Chips must be kept out of the gears at the back of a small scroll chuck, and the scroll must not drop back when it is idle; under load the gears push it forward, away from this part. Everything is measured from the rear end of the chuck's hub, which is 37.96 mm across with a 22 mm bore for bar and has three M3 threads on a 31 mm circle, 7 mm deep. The surrounding cavity is 70.5 mm wide, and a spindle spigot starts 4.5 mm behind. Ahead, the scroll's flat back is at 22 mm, between diameters of 38 and 48 mm. Three gear pilots, 6.95 mm thick, enter the hub radially at 13.5 mm, midway between the threads. The scroll turns greased against this part, and 1,000 are made a year.

One turned piece does both jobs: a disc closes the cavity, and a skirt reaches forward to the scroll. Grey iron suits it, because it slides on steel without seizing when grease is short, and the load is small.

The disc is 70 mm across and 4 thick, so it fits the cavity and stays 0.5 mm clear of the spindle's spigot. Three M3 screws with countersunk heads hold it to the hub.

The skirt is 38.2 mm inside and 44.5 outside, which fits over the hub and within the scroll's flat back. It ends 0.1 mm short of the scroll, so the scroll turns freely but can't move back out of its place.

The gear pilots stand in the skirt's way. Three notches, 9 mm wide and open at the front end, let the cover slide on from behind after the gears are in, with 1 mm to spare on each side.

The part in CadQuery (millimetres):

```python
"""Cover. z runs forward, with 0 at the chuck's front face; the hub's rear end is at z = -47.5."""

import cadquery as cq

PLAY = 0.05
BORE = 22
CHUCK_L = 55
RECESS_H = 3.5
CHUCK_HUB_D = 38
COVER_T, COVER_CIRCLE, SKIRT_D, NOTCH_W, M3_CLEAR, M3_HEAD = 4, 31, 44.5, 9, 3.4, 6.8
PINION_Z = -34
PINION_ANGLE = 60
HUB_END = -CHUCK_L + RECESS_H + COVER_T
SCROLL_D = 70
SCROLL_BACK = -25.5
SKIRT_END = SCROLL_BACK - 2 * PLAY  # the cover's skirt holds the scroll forward


def section(*corners):
    """Half section of a turned piece, as (radius, z)."""
    return cq.Workplane("XZ").polyline(corners).close()


r, inside, back, end = SCROLL_D / 2, CHUCK_HUB_D / 2 + 0.1, HUB_END - COVER_T, SKIRT_END
cover = section(
    (BORE / 2, back),
    (r, back),
    (r, HUB_END),
    (SKIRT_D / 2, HUB_END),
    (SKIRT_D / 2, end),
    (inside, end),
    (inside, HUB_END),
    (BORE / 2, HUB_END),
).revolve(360, (0, 0, 0), (0, 1, 0))

notches = (
    cq.Workplane("XY", origin=(0, 0, PINION_Z - NOTCH_W / 2))
    .polarArray(CHUCK_HUB_D / 2, PINION_ANGLE, 360, 3)
    .rect(NOTCH_W, NOTCH_W)
    .extrude(CHUCK_L)
)

result = (
    cover.cut(notches)
    .faces("<Z")
    .workplane(origin=(0, 0, back))
    .polarArray(COVER_CIRCLE / 2, 0, 360, 3)
    .cskHole(M3_CLEAR, M3_HEAD, 90, depth=COVER_T)
)
```
